We need 300 hold-downs a year, one per generator set, to keep a pair of 24 kg starter batteries in place on the road and on the crane.

The batteries stand end to end, and their flat tops form a strip 706 mm long. The datum is the middle of that strip, with y along it and x across. Two upright M8 rods stand at x = 0, y = ±368 mm, and end 18 mm above the tops.

On one side, the vent plugs reach to x = -36 mm and must stay free. On the other, rubber boots over the plus terminals begin at x = 27 mm, and the bare metal of the minus terminals at x = 30 mm. The rods are connected to the set's earthed frame.

Design for a jolt that lifts both batteries with a net 1 g, 2 × 24 × 9.81 = 471 N in all.

This bar passes about 10 mm from bare battery terminals and is bolted to earthed rods. A metal bar could short a battery if a terminal clamp or spanner touched it, so I use pultruded glass fibre, which insulates and is strong lengthwise.

The jolt bends the bar between the rods with about 45 N m at the middle. A flat strip of 40 × 4 mm would see 45,000 / (40 × 4² / 6) = 420 MPa, too much for this material. A channel of 40 × 20 × 4 mm sees about 61 MPa.

It lies on its back with the flanges up. The batteries get a flat face 40 mm wide, and the nuts sit inside, with room for a socket. The flanges stand 2 mm above the rods' ends and shield them.

At 40 mm wide, it stays 16 mm from the vent plugs and 7 mm from the boots. It is sawn to 776 mm, which leaves 20 mm beyond the centre of each 9 mm hole. Two cuts and two holes need no special tooling.

The model, in FreeCAD:

```python
"""Battery clamp."""

import FreeCAD as App
import Part
from FreeCAD import Vector


def row(count, pitch, middle=0):
    return [middle + (k - (count - 1) / 2) * pitch for k in range(count)]


CLEARANCE = {3: 3.4, 4: 4.5, 4.8: 5.5, 5: 5.5, 6: 6.6, 8: 9, 10: 11, 12: 13.5, 16: 17.5}
HOLD_DOWN_YS = row(2, 736)
HOLD_DOWN = (40, 20, 4)

HOLD_DOWN_SPOTS = [(0, y) for y in HOLD_DOWN_YS]

(width, height, t), ends = HOLD_DOWN, (HOLD_DOWN_YS[0] - 20, HOLD_DOWN_YS[1] + 20)
length = ends[1] - ends[0]

bar = Part.makeBox(width, length, height, Vector(-width / 2, ends[0], 0))
channel = Part.makeBox(width - 2 * t, length, height - t, Vector(-width / 2 + t, ends[0], t))
holes = [Part.makeCylinder(CLEARANCE[8] / 2, t, Vector(x, y, 0)) for x, y in HOLD_DOWN_SPOTS]
bar = bar.cut(channel)
for hole in holes:
    bar = bar.cut(hole)

result = bar.removeSplitter()
Part.show(result)
```
